Design the arm that carries a robot hand's thumb out of the palm and swings it 85° about an upright 5 mm pivot. X and Y start at the pivot, Z at the hand's mounting face. The pivot's boss ends at Z 34.5, and flanged bushes 6 mm outside run on the pivot. A link 1.5 mm thick pushes with 140 N at Z 37.5 on a 2 mm pin at X 5.5, Y 6.9. The arm leaves through a level slot from Z 38.8 to 45.8, which runs from the palm's side round to X 12 in its front wall. The thumb's hinge lies along Y at X -35.2, Z 54.7, centred on Y -24.5; its lugs are 12.4 mm apart inside, and its pins seat in 3 mm bores. A second 1.5 mm link pulls with up to 240 N on a 2 mm pin 8 mm inboard of the hinge and 0.3 above it. The thumb's motor, 8 mm across, turns with the thumb, midway between the lugs: its axis passes 3.8 mm outboard of the hinge's, and its end reaches 3.6 mm past the hinge toward the arm. The open thumb leans 27° outward and bends 50° inward from there. The tip, 104 mm beyond the hinge, takes 10 N. Three thin wires follow the arm. Dry rooms; 200 a year.

The slot settles the arm's thickness: 4.5 mm, from Z 40 to 44.5, leaves at least 1.2 mm above and below. A groove 2.7 wide and 2.4 deep underneath holds the wires. At the narrowest place the arm is about 7.4 mm wide. The tip load bends it there with some 1.2 N m, or about 75 MPa on the 15.9 mm³ that remain beside the groove.

Steel suits the small features at both ends. The hinge ears are 1.75 mm thick, and the fork leaves 1.65 mm with 1.7 mm between them for the links. I mill the part in one piece from 42CrMo4 bar, tumble it and nickel plate it.

The hub is 9.2 mm across and 9.5 high, bored 6 mm for a bush at each end. The head rises on one side of the hinge's centre only, and a pocket 2.1 mm deep in its top makes room for the end of the thumb's motor.

The part in FreeCAD (millimetres):

```python
"""Thumb swivel. Hub and crank lie in the palm; the arm comes out through the slot and carries the thumb's base hinge. Its wires lie in a groove underneath."""

import math

import FreeCAD as App
import Part
from FreeCAD import Vector

HALF = 8.5
EAR_X = (4.1, 5.85)
FORK_X = (0.85, 2.5)
LUG_R = 3.2
EYE_R = 1.8
HINGE_SEAT = 3
PIN_D = 2
PIN_L = 5
LEAD_IN = 0.2
TIP_WAY = (3.05, -1.3)
WAY_D = 1.95
BUSH_D = 6
PIVOT = (-16, -12)
THUMB_HINGE = (-51.2, -36.5, 54.7)
ARM_Z, HUB_Z, HUB_R, HEAD_TOP, SWING_LINK_Z = (40, 44.5), 35, 4.6, THUMB_HINGE[2] - 3.9, 37.5
SWING_CRANK = (5.5, 6.9)
THUMB_CRANK = (8, 0.3)
HEAD_FLOOR = HEAD_TOP - 2.1
NECK_X = 1
ARM_WAY = [(THUMB_HINGE[0] - PIVOT[0], THUMB_HINGE[1] - PIVOT[1] + TIP_WAY[0]), (-19, -6), (-13, -6), (-4.2, 4.6)]
Y = Vector(0, 1, 0)
Z = Vector(0, 0, 1)


def path(points, close=True):
    """A wire of straight lines; a third number rounds that corner."""
    count = len(points)
    corners = []
    for i, (u, v, *radius) in enumerate(points):
        at = Vector(u, v, 0)
        if not radius or not radius[0]:
            corners.append([at])
            continue
        r = radius[0]
        back = (Vector(*points[i - 1][:2], 0) - at).normalize()
        ahead = (Vector(*points[(i + 1) % count][:2], 0) - at).normalize()
        half = back.getAngle(ahead) / 2
        inward = (back + ahead).normalize()
        reach = r / math.tan(half)
        corners.append([at + back * reach, at + inward * (r / math.sin(half) - r), at + ahead * reach])
    edges = []
    for i, corner in enumerate(corners):
        if len(corner) == 3:
            edges.append(Part.Arc(*corner).toShape())
        if close or i < count - 1:
            edges.append(Part.LineSegment(corner[-1], corners[(i + 1) % count][0]).toShape())
    return Part.Wire(edges)


def outline(points):
    """A polygon; a third number rounds that corner."""
    return Part.Face(path(points))


def box(u, v, radius=0):
    return outline([(u[0], v[0], radius), (u[1], v[0], radius), (u[1], v[1], radius), (u[0], v[1], radius)])


def disc(at, radius):
    return Part.Face(Part.Wire(Part.Circle(Vector(at[0], at[1], 0), Z, radius).toShape()))


def slot(start, end, width):
    a, b = Vector(*start, 0), Vector(*end, 0)
    along = (b - a).normalize() * (width / 2)
    side = Vector(-along.y, along.x, 0)
    return Part.Face(Part.Wire([
        Part.LineSegment(a + side, b + side).toShape(),
        Part.Arc(b + side, b + along, b - side).toShape(),
        Part.LineSegment(b - side, a - side).toShape(),
        Part.Arc(a - side, a - along, a + side).toShape(),
    ]))


def pair(span):
    """A span on the right and its mirror on the left."""
    return span, (-span[1], -span[0])


def extrude_y(face, span):
    """A front view (x, z), extruded over a span of y."""
    front = face.rotated(Vector(0, 0, 0), Vector(1, 0, 0), 90)
    return front.translated(Y * span[0]).extrude(Y * (span[1] - span[0]))


def extrude_z(face, span):
    """A plan (x, y), extruded over a span of z."""
    return face.translated(Z * span[0]).extrude(Z * (span[1] - span[0]))


def hole(at, along, d, depth, sink=0):
    """A hole from a point on a face; sink is the diameter of its countersink or lead-in."""
    tools = [Part.makeCylinder(d / 2, depth, Vector(*at), along)]
    if sink:
        tools.append(Part.makeCone(sink / 2, d / 2, (sink - d) / 2, Vector(*at), along))
    return tools


def arm_way():
    return path([ARM_WAY[0]] + [(*p, 5) for p in ARM_WAY[1:-1]] + [ARM_WAY[-1]], close=False)


x, y, z = THUMB_HINGE[0] - PIVOT[0], THUMB_HINGE[1] - PIVOT[1], THUMB_HINGE[2]
pin = (x + THUMB_CRANK[0], z + THUMB_CRANK[1])

arm = extrude_z(outline([(1.5, 4), (-4.5, 8.8, 2.5), (-13.5, -1.5, 6), (-21, -1.5, 6), (x - LUG_R, y + EAR_X[1]), (x - LUG_R, y + NECK_X), (x + 7.7, y + NECK_X), (x + 7.7, y + 6.2, 2.5), (-17, -10.5, 6),
                         (-11, -10.5, 6), (2, -4)]), ARM_Z)
solids = [extrude_z(disc((0, 0), HUB_R), (HUB_Z, ARM_Z[1]))]
for near, far in pair(FORK_X):
    solids.append(extrude_z(slot((0, 0), SWING_CRANK, 4.2), (SWING_LINK_Z + near, SWING_LINK_Z + far)))
solids.append(extrude_z(box((x - LUG_R, x + 7.7), (y + NECK_X, y + EAR_X[1])), (ARM_Z[0], HEAD_TOP)))
solids.append(extrude_z(box((x - LUG_R, x + 7.7), (y - EAR_X[1], y + EAR_X[1])), (HEAD_TOP - 2.8, HEAD_TOP)))
for near, far in pair(EAR_X):
    solids.append(extrude_y(outline([(x - LUG_R, HEAD_TOP), (x + LUG_R, HEAD_TOP), (x + LUG_R, z + LUG_R, 2), (x - LUG_R, z + LUG_R, 3.1)]), (y + near, y + far)))
for near, far in pair(FORK_X):
    solids.append(extrude_y(outline([(x + 4.5, HEAD_TOP), (x + 7.7, HEAD_TOP), (pin[0] + EYE_R, z - 1.5, 2), (pin[0] + EYE_R, pin[1] + EYE_R, 1.7), (x + 5.6, pin[1] + EYE_R), (x + 4.5, pin[1] + 0.7)]), (y + near, y + far)))
swivel = arm.multiFuse(solids).removeSplitter()

cuts = [extrude_z(box((x - 2 * LUG_R, x + 2.2), (y - EAR_X[0], y + EAR_X[0]), 2.1), (HEAD_FLOOR, HEAD_TOP))]  # room for the motor's end
for side in (-1, 1):
    cuts += hole((x, y + side * EAR_X[1], z), Y * -side, HINGE_SEAT, EAR_X[1], HINGE_SEAT + LEAD_IN)
cuts.append(extrude_y(disc(pin, PIN_D / 2), (y - HALF, y + HALF)))
cuts += hole((0, 0, ARM_Z[1]), Z * -1, BUSH_D, 10, BUSH_D + 0.6)
cuts.append(Part.makeCone(BUSH_D / 2 + 0.3, BUSH_D / 2, 0.3, Vector(0, 0, HUB_Z), Z))
cuts += hole((*SWING_CRANK, HUB_Z), Z, PIN_D, PIN_L)
groove = Part.Face(arm_way().makeOffset2D(2.7 / 2).Wires[0])
cuts.append(extrude_z(groove, (ARM_Z[0], ARM_Z[0] + 2.4)))
for end, top in ((ARM_WAY[0], HEAD_TOP), (ARM_WAY[-1], ARM_Z[1])):
    cuts.append(extrude_z(disc(end, WAY_D / 2), (ARM_Z[0], top)))
for tool in cuts:
    swivel = swivel.cut(tool)

result = swivel.removeSplitter()
Part.show(result)
```
